Leading water at 0.5 MPa and 60 °C from a service port to a tube bundle, this body is butt-welded to a PFA stub of 50 × 42.2 mm, the datum for all heights. A seal sleeve of 15.8 mm bore plugs in, its tail ring 19.9 to 22.5 mm across from 98 to 102 mm, with a 45° inner cone ending 19 mm wide at 102 and a 15° back cone widening to 22 mm at 122, over which a tube wall stretched to about 1.3 mm must be pinched; an M30 × 2 nut has its thread from 106.6 to 122.6, and a snap-on ring rests at 65, with 30.3 mm hooks 2 mm high and two 24 mm windows that must stop it turning. A lid nut covers everything up to 48 mm, a spanner must hold the body above that, and 2,000 are made a year in a shop where resin is dear.

Welding to PFA settles the material. A bar for this shape weighs about 515 g and the part about 100 g, so it is moulded. A split mould forms the outside. One core forms the funnel and the other all the seal faces, which keeps the parting line off them.

The funnel narrows from 42.2 mm to the 15.8 mm throat. Hoop stress averages about 2.7 MPa at its wide end.

The groove is 1.2 mm wide for the 1.3 mm tail, so the tail seals on both walls. The 45° lip meets the sleeve's cone, and the flare runs 1.05 mm outside the back cone to pinch the tube.

Flats 30 mm apart start at 49 mm, just clear of the lid nut. The wall there is 2.8 mm. Above them, a 31 mm barb holds the ring's hooks, and two keys 23.6 mm wide fill its windows.

The part in OpenSCAD (millimetres):

```openscad
// Connector body. The weld face lies at z = 54, so a height from the weld is z less 54.

$fn = 96;
eps = 0.01;

DRAFT_ANGLE = 0.6;
DRAFT = tan(DRAFT_ANGLE);
PANEL_HOLE = 56;
BARREL_D = PANEL_HOLE + 8;
STUB_D = 50;
WELD_Z = 54;  // the butt weld to the stub, drawn before its upset of 1 mm
WALL = 3.9;
CHAMBER_D = STUB_D - 2 * WALL;
FUNNEL_Z = 58;
NECK_Z = 78;
NECK_D = 34;
// a spanner holds the body here against either nut
FLATS_AF = 30;
FLATS_Z = 103;
FLATS_L = 14;
FLATS_BORE = 24.4;
PORT_THREAD = 30;
THREAD_LEAD = 1.25;
// the gauge ring snaps in behind the barb
SEAT_D = 30.1;
BARB_D = 31;
SEAT_Z = 119;
// keeps the gauge ring from turning
KEY_W = 23.6;
KEY_H = 2.3;
WEB_Z = 149;
GROOVE_Z = 151.5;
LIP_Z = 156;
MOUTH_Z = 176;
LIP_D = 20;
GROOVE_D = 22.4;
PORT_BORE = 22.7;
LAND = 0.5;
SERVICE_ID = 15.8;
BULGE_D = 22;
BACK_ANGLE = 15;
CONE_H = 1;
PINCH = 1.05;
RING_H = 5;
NUT_STOP_Z = SEAT_Z + RING_H;

// The connector body without its bores.
module body_outside() {
    stub = STUB_D / 2;
    port = PORT_THREAD / 2;
    difference() {
        rotate_extrude()
            polygon([
                [0, WELD_Z], [stub, WELD_Z], [stub, FUNNEL_Z],
                [NECK_D / 2, NECK_Z], [NECK_D / 2, SEAT_Z],
                [SEAT_D / 2, SEAT_Z], [SEAT_D / 2, SEAT_Z + KEY_H],
                [BARB_D / 2, SEAT_Z + KEY_H], [port, NUT_STOP_Z],
                [port, MOUTH_Z - THREAD_LEAD], [port - THREAD_LEAD, MOUTH_Z],
                [0, MOUTH_Z]
            ]);
        translate([0, 0, FLATS_Z])
            linear_extrude(FLATS_L)
                difference() {
                    circle(stub);
                    square([BARREL_D, FLATS_AF], center = true);
                }
    }
    translate([0, 0, SEAT_Z])
        linear_extrude(KEY_H)
            intersection() {
                circle(NECK_D / 2);
                square([KEY_W, BARREL_D], center = true);
            }
}

// The room from the weld to the port's throat, which narrows under the flats
module body_funnel() {
    chamber = CHAMBER_D / 2;
    neck = NECK_D / 2 - WALL;
    port = PORT_THREAD / 2 - WALL;
    knee = FUNNEL_Z - 1;
    waist = NECK_Z - 1;
    rotate_extrude()
        polygon([
            [0, WELD_Z - eps], [chamber, WELD_Z - eps], [chamber, WELD_Z],
            [chamber - (knee - WELD_Z) * DRAFT, knee],
            [neck, waist], [FLATS_BORE / 2, FLATS_Z],
            [FLATS_BORE / 2 - (NUT_STOP_Z - FLATS_Z) * DRAFT, NUT_STOP_Z],
            [port, WEB_Z], [SERVICE_ID / 2, WEB_Z + CONE_H],
            [0, WEB_Z + CONE_H]
        ]);
}

// Where the seal sleeve's back cone, or a cone that gap outside it, has the radius r.
function back_cone_z(r, gap = 0) =
    MOUTH_Z - (BULGE_D / 2 - r) / tan(BACK_ANGLE) - gap / sin(BACK_ANGLE);

// Throat, sealing lip, ring groove and the flare that pinches the service tube
module body_port() {
    throat_z = WEB_Z + CONE_H;
    lip = LIP_D / 2;
    throat = SERVICE_ID / 2 + (LIP_Z - throat_z) * DRAFT;
    bore = PORT_BORE / 2 + (MOUTH_Z - LIP_Z) * DRAFT;
    flare = BULGE_D / 2 + PINCH / cos(BACK_ANGLE);
    rotate_extrude()
        polygon([
            [0, throat_z - eps], [SERVICE_ID / 2, throat_z - eps],
            [SERVICE_ID / 2, throat_z],
            [throat, LIP_Z - (lip - LAND - throat)],
            [lip - LAND, LIP_Z], [lip, LIP_Z], [lip, GROOVE_Z],
            [GROOVE_D / 2, GROOVE_Z], [GROOVE_D / 2, LIP_Z],
            [PORT_BORE / 2, LIP_Z + CONE_H],
            [bore, back_cone_z(bore, PINCH)],
            [flare, MOUTH_Z], [flare, MOUTH_Z + eps], [0, MOUTH_Z + eps]
        ]);
}

difference() {
    body_outside();
    body_funnel();
    body_port();
}
```
